Design the skeleton of a walking robot's shin. Datum: knee axis, x along it, y back, z up.

- Knee: two fork plates bolt on at x = ±48 with M6 at y = ±12, z = −69 and −87. The knee's 310 N m enters at x = 48 (left leg) or −48 (right) through 8 mm dowels at (y, z) = (−24, −65) and (26, −86). A drum of radius 56 turns between the plates.
- Calf: two ankle drives, 76 across, point backward at z = −213 and −290. Their rear faces lie at y = −12 and −22, each with a 20 mm spigot and six M4 tie bolts on a 67 circle, two of them level with its centre. A 7 mm cable reaches the upper one from the knee, and a 5 mm cable with a plug 12 wide goes on to the lower.
- Ankle: a cross, 36 long over its washers, pitches about x at z = −437 on 10 mm pins in needle bushes 14 across and 12 long, closed outside, which stand 2 out of the fork. Each side carries 3.7 kN at the ends of the pitch, and part of that at every step.
- Cover: M3 at x = ±48, y = 3 and 25, z = −141.

100 a year.

Knee, drives and ankle must keep their alignment under repeated load, so one billet of 7075-T6 is milled into a block, a plate and a fork.

The block is hollowed to a radius of 57.5 mm, which clears the drum by 1.5. 8 mm dowel holes on both sides take the torque, for either leg.

The plate carries both drives by their rear faces. Behind the lower one its middle 38 mm is 14 thick, and it steps down toward the edges to save mass. Four of that drive's threads and the upper drive's two lowest stop inside the plate, so they don't pierce its front where it bends most. A groove 13 wide takes the cable down that front, and leaves 9 of the 14 above the lower drive's spigot.

The fork's lugs stand 36.4 apart, which gives the cross 0.4 of end play. Each is 11.8 thick with a 10.5 deep bush seat, so a 1.3 shoulder backs the washer. The threads in the plate's back are the place to watch in an endurance test.

The part in CadQuery (millimetres):

```python
"""Shin frame. The knee's block, the plate for the two ankle drives and the ankle's fork, from the knee's axis."""

import math
import cadquery as cq


def around(d, count, start=0.0):
    return [(d / 2 * math.cos(a), d / 2 * math.sin(a)) for a in (math.radians(start + 360 * k / count) for k in range(count))]


PITCH = {3: 0.5, 4: 0.7}  # of the threads
LEAD = 0.5  # lead-in chamfer of bores and spigots

# The joint module that drives the ankle
LENGTH = sum((10, 16.5, 15, 5, 13, 4.5))  # lengths of output bearing, reducer, motor room, bulkhead, electronics bay and cover
CASE_SIZE = 4  # tie bolts, through the stack into the link behind
CASE_SPOTS = around(67, 6, 30)
PILOT = 20  # spigots on output and cover

ANKLE_Z = 60
KNEE_Z = 497
CALF_DRIVES = ((52, -213), (42, -290))  # y and z, from the knee
NEEDLE_SEAT = 13.97
CROSS_ARM = 17
THRUST = (10.2, 16, 1)
CROSS_END_PLAY = 0.4  # of a cross and its two washers between a pair of lugs
LUG_X = (CROSS_ARM + THRUST[2] + CROSS_END_PLAY / 2, 30)
FORK_R = 11
NEEDLE = (10.03, 14, 10)
PIVOT_D = 10
CHEEK_SCREWS = [(12, -69), (-12, -69), (12, -87), (-12, -87)]
KNEE_DOWELS, KNEE_DOWEL_D = ((-24, -65), (26, -86)), 8
CRADLE_R, CALF_PLATE_HALF = 57.5, 38
SHIN_SIDE = ((-45, -30), (-45, -106), (-33, -111, 7), (-33, -222, 30), (-36, -234, 30), (-36, -337), (-20, -374, 30), (-20, -386), (-FORK_R, -410, 30), (-FORK_R, ANKLE_Z - KNEE_Z), (FORK_R, ANKLE_Z - KNEE_Z), (FORK_R, -336), (-22, -336, 6),
             (-22, -248, 6), (-12, -248), (-12, -163, 6), (30, -152), (30, -108, 7), (39, -95), (13, -30))
SHIN_FRONT = ((48, -20), (48, -156), (CALF_PLATE_HALF, -176, 9), (CALF_PLATE_HALF, -299), (LUG_X[1], -326, 20), (LUG_X[1], -460))
SHIN_PAD_Z, SHIN_STEPS = -100, ((31, -20, -186), (26, -29, -360), (19, -33, -360))  # the pad's foot; inner edge, depth and end of the steps beside it
BLIND_TIE = 7.5  # depth of a tie bolt's blind thread
SHIN_MOUNTS = ((3, -141), (25, -141))


def outline(*corners):
    """A sketch through corners; a third number rounds that corner."""
    points = [cq.Vector(corner[0], corner[1], 0) for corner in corners]
    face = cq.Face.makeFromWires(cq.Wire.makePolygon(points, close=True))
    for u, v, *radius in corners:
        if radius:
            nearest = min(face.Vertices(), key=lambda p: math.hypot(p.X - u, p.Y - v))
            face = face.fillet2D(radius[0], [nearest])
    return cq.Sketch().face(face.outerWire())


def block(x, y, z, along=None, r=0):
    """A box between two values on each axis, with round corners along one of them."""
    spans = (x, y, z)
    body = cq.Workplane("XY").box(*(abs(b - a) for a, b in spans))
    if along:
        body = body.edges("|" + along).fillet(r)
    return body.translate(tuple((a + b) / 2 for a, b in spans))


def drill(body, plane, spots, d, depth):
    """Round holes from a plane inward, against its normal."""
    return body.copyWorkplane(cq.Workplane(plane)).pushPoints(spots).hole(d, depth)


def tap(body, plane, spots, size, depth):
    """Blind threads, drilled three pitches deeper."""
    pitch = PITCH[size]
    return (
        body.copyWorkplane(cq.Workplane(plane))
        .pushPoints(spots)
        .cboreHole(round(size - pitch, 1), size, depth, depth + 3 * pitch)
    )


half, ankle = 48, ANKLE_Z - KNEE_Z

# Side view, with the round end of the fork
frame = cq.Workplane("YZ", origin=(-half, 0, 0)).placeSketch(outline(*SHIN_SIDE)).extrude(2 * half)
fork_end = (
    cq.Workplane("YZ", origin=(-half, 0, 0))
    .moveTo(-FORK_R, ankle)
    .threePointArc((0, ankle - FORK_R), (FORK_R, ankle))
    .close()
    .extrude(2 * half)
)
frame = frame.union(fork_end)

# Front view
front = outline(*SHIN_FRONT, *((-u, *rest) for u, *rest in reversed(SHIN_FRONT)))
frame = frame.intersect(cq.Workplane("XZ", origin=(0, 50, 0)).placeSketch(front).extrude(100))

for way in (1, -1):  # the block is stepped back in front, to a tapering pad
    for x, y, z in SHIN_STEPS:
        frame = frame.cut(block((way * x, way * 60), (-50, y), (z, SHIN_PAD_Z), "Y", 5.2))
    taper = (
        cq.Workplane("XZ", origin=(0, -34, 0))
        .polyline([(way * 46, -20), (way * 28, -112), (way * 60, -112), (way * 60, -20)])
        .close()
        .extrude(16)
    )
    frame = frame.cut(taper)

# Cradle of the knee
frame = frame.cut(cq.Workplane("YZ", origin=(-half, 0, 0)).circle(CRADLE_R).extrude(2 * half))
frame = frame.cut(block((-60, 60), (-50, 40), (-40, 0)))
frame = frame.cut(block((-34, 34), (-17, 50), (-146, -68), "Y", 7))

# Fork of the ankle
frame = frame.cut(block((-LUG_X[0], LUG_X[0]), (-50, 50), (ankle - 30, ankle + 44), "Y", 7))
frame = frame.cut(block((-23, 23), (-40, 2), (ankle + 10, -348), "Y", 7))

# Seats of the two needle bushes in which a cross turns, each with a shoulder that also backs a thrust washer
shoulder = LUG_X[1] - NEEDLE[2] - LEAD
needle_seat = (
    cq.Workplane("XY", origin=(0, 0, ankle))
    .polyline([
        (LUG_X[0], 0),
        (LUG_X[0], (PIVOT_D + 1) / 2),
        (shoulder, (PIVOT_D + 1) / 2),
        (shoulder, NEEDLE_SEAT / 2),
        (LUG_X[1] - LEAD, NEEDLE_SEAT / 2),
        (LUG_X[1], NEEDLE_SEAT / 2 + LEAD),
        (LUG_X[1], 0),
    ])
    .close()
    .revolve(360, (0, 0, 0), (1, 0, 0))
)
frame = frame.cut(needle_seat).cut(needle_seat.mirror("YZ"))

# Pilot bores and the threads of the tie bolts, of which the blind ones stop short of the far face
blind_ties = (
    [(u, v) for u, v in CASE_SPOTS if u < -1],
    [(u, v) for u, v in CASE_SPOTS if abs(u) > 1],  # the plate bends most above and below this drive's pilot, so the threads there stop short of its front
)
for (y, z), blind in zip(CALF_DRIVES, blind_ties):
    seat = cq.Plane(origin=(0, y - LENGTH, z), xDir=(0, 0, 1), normal=(0, 1, 0))
    frame = (
        frame.copyWorkplane(cq.Workplane(seat))
        .pushPoints([(0, 0)])
        .cskHole(PILOT, PILOT + 2 * LEAD, 90, 22)
    )
    frame = drill(frame, seat, [spot for spot in CASE_SPOTS if spot not in blind], CASE_SIZE, 22)
    frame = tap(frame, seat, blind, CASE_SIZE, BLIND_TIE)

for way in (1, -1):
    side = cq.Plane(origin=(way * half, 0, 0), xDir=(0, way, 0), normal=(way, 0, 0))
    frame = drill(frame, side, CHEEK_SCREWS, 6, 14)
    frame = drill(frame, side, [(way * y, z) for y, z in KNEE_DOWELS], KNEE_DOWEL_D, 14)
    frame = frame.cut(block((way * 34, way * half), (-4, 4), (-96, -62), "X", 3.9))  # cable way
    frame = tap(frame, side, [(way * y, z) for y, z in SHIN_MOUNTS], 3, 7)

frame = frame.cut(block((-6, 6), (-40, -10), (-146, -116), "Y", 5.9))  # cable way
for (_, z), floor in zip(CALF_DRIVES, (-22, -31)):
    frame = frame.cut(block((-6.5, 6.5), (-40, floor), (z, -130), "Y", 5.2))

result = frame
```
